Close the round opening through which a motor is fitted in a robot's elbow. The housing is cast aluminium, painted.

All sizes are from the opening's centre and its machined end face. The opening is 132 mm across and the face 146 mm outside. Four M3 threads, 8 mm deep, stand on a 139 mm circle, 90° apart. The motor's rear end lies 3 mm below the face.

Dust must stay out. The shop's electrician takes the part off to change the motor, perhaps once in some years, and people may lean on it with a hand, say 200 N. It moves with the arm, so keep it light. One for each of 300 robots a year.

The motor ends below the face, so the cover needs no depth. A flat disc will do, and that needs neither a mould nor a forming tool.

It is 146.4 mm across, flush with the housing to the eye. At 3 mm thickness, 200 N in the middle of the 132 mm opening bends it by about 0.25 mm if its edge is taken as free to tilt. That is well short of the motor.

Four 3.4 mm holes on the 139 mm circle match the threads. They fall in the middle of the 7 mm wide face, and about 2 mm of metal remains outside each. Plain metal contact all round keeps dust out; it is not meant to be watertight.

5052 sheet is light, doesn't rust where a screw scratches the paint, and is laser-cut with its holes in one operation. It is then painted like the housing.

The part in build123d (millimetres):

```python
"""Elbow cap."""

from math import cos, hypot, radians, sin
from typing import NamedTuple
from build123d import *

STOCK = 3  # on machined faces of castings
PITCH = {3: 0.5, 4: 0.7, 5: 0.8, 6: 1, 8: 1.25, 10: 1.5, 12: 1, 14: 2, 16: 2, 25: 1.5, 32: 1.5}  # M12, M25 and M32 are the fine threads of fittings
CLEAR = {3: 3.4, 4: 4.5, 5: 5.5, 6: 6.6, 8: 9, 10: 11, 14: 15.5, 16: 17.5}
RUN_OUT = 3  # pitches of drilled hole under a blind thread
UP = (0, 0, 1)
FORE = (1, 0, 0)
AFT = (-1, 0, 0)
LEFT = (0, 1, 0)


class Holes(NamedTuple):
    """Holes that go into a face: "drill", "blind" (with the drill's point), "ream", "tap" (blind) or "tap through"; sink is a counterbore (diameter, depth), cone a countersink's diameter."""
    face: Plane
    spots: list
    d: float
    depth: float
    kind: str = "drill"
    sink: tuple = (0, 0)
    cone: float = 0
    above: float = 0  # metal that stands over the face


class Seat(NamedTuple):
    """A round seat about a face's origin; one with a lead-in is a fit, H7."""
    face: Plane
    d: float
    depth: float
    lead: float = 0
    above: float = 0


class Flat(NamedTuple):
    """A machined face: all that stands over it within its outline is cut away."""
    face: Plane
    outline: Face
    above: float = 3 * STOCK


def facing(way, x=0, y=0, z=0):
    """A face that looks along one of the link's axes; across it run x and y, x and z, or y and z."""
    return Plane((x, y, z), x_dir=(0, 1, 0) if way in (FORE, AFT) else (1, 0, 0), z_dir=way)


def polar(r, angle):
    return (r * cos(radians(angle)), r * sin(radians(angle)))


def ring(count, circle, first=0):
    return tuple(polar(circle / 2, first + 360 * k / count) for k in range(count))


def outline(points):
    """A flat face through points (u, v); a third number rounds that corner."""
    face = Face(Wire.make_polygon([p[:2] for p in points]))
    for u, v, r in (p for p in points if len(p) > 2):
        face = face.fillet_2d(r, [min(face.vertices(), key=lambda c: hypot(c.X - u, c.Y - v))])
    return face if face.normal_at().Z > 0 else -face


def disc(d, u=0, v=0):
    return Pos(u, v) * Face(Wire.make_circle(d / 2))


def turn(profile, face=Plane.XY, mode=Mode.ADD):
    """Revolves a profile of (radius, height) about a face's normal."""
    revolve(face.location * Plane.XZ.location * outline(profile), Axis(face.origin, face.z_dir), mode=mode)


def slab(shape, low, high, face=Plane.XY, taper=0, mode=Mode.ADD):
    """An outline extruded between two heights over a face."""
    extrude(face.offset(low) * shape, high - low, taper=taper, mode=mode)


def hole_profile(h):
    top, r = h.above + 0.01, h.d / 2
    if h.cone:
        mouth = [(h.cone / 2, top), (h.cone / 2, 0), (r, r - h.cone / 2)]
    elif h.sink[0]:
        mouth = [(h.sink[0] / 2, top), (h.sink[0] / 2, -h.sink[1]), (r, -h.sink[1])]
    else:
        mouth = [(r, top)]
    if h.kind == "tap":
        core, floor = r - PITCH[h.d] / 2, -h.depth - RUN_OUT * PITCH[h.d]
        return [(0, top), *mouth, (r, -h.depth), (core, -h.depth), (core, floor), (0, floor)]
    return [(0, top), *mouth, (r, -h.depth), (0, -h.depth - 0.3 * h.d * (h.kind == "blind"))]


def seat_profile(s):
    top, r = s.above + 0.01, s.d / 2
    mouth = [(r + s.lead, top), (r + s.lead, 0), (r, -s.lead)] if s.lead else [(r, top)]
    return [(0, top), *mouth, (r, -s.depth), (0, -s.depth)]


def machine(*features):
    """Cuts flats, seats and holes from the piece that is being built."""
    for f in features:
        if isinstance(f, Flat):
            slab(f.outline, 0, f.above, f.face, mode=Mode.SUBTRACT)
        elif isinstance(f, Seat):
            turn(seat_profile(f), f.face, Mode.SUBTRACT)
        else:
            tool = Solid.revolve(Plane.XZ * outline(hole_profile(f)), 360, Axis.Z)
            add([f.face.location * Pos(*spot) * tool for spot in f.spots], mode=Mode.SUBTRACT)


class Plate(NamedTuple):
    """A laser-cut piece, z = 0 to its thickness: outline, openings, and holes that are drilled after cutting."""
    outline: Face
    t: float
    openings: list
    drilled: list = []


def plate(sheet, *blind):
    with BuildPart() as p:
        slab(sheet.outline, 0, sheet.t)
        if sheet.openings:
            extrude(sheet.openings, sheet.t, dir=UP, mode=Mode.SUBTRACT)
        machine(*sheet.drilled, *blind)
    return p.part


def rounds(d, spots):
    return [disc(d, *spot) for spot in spots]


ELBOW_R = 75
ELBOW_LEFT = 105
ELBOW_CAP_FACE = Flat(facing(LEFT, y=ELBOW_LEFT), disc(156), 2 * STOCK)
ELBOW_CAP_HOLES = Holes(ELBOW_CAP_FACE.face, ring(4, 139, 0), 3, 8, "tap")
ELBOW_CAP = Plate(disc(2 * ELBOW_R - 3.6), 3, rounds(CLEAR[3], ELBOW_CAP_HOLES.spots))

result = plate(ELBOW_CAP)
```
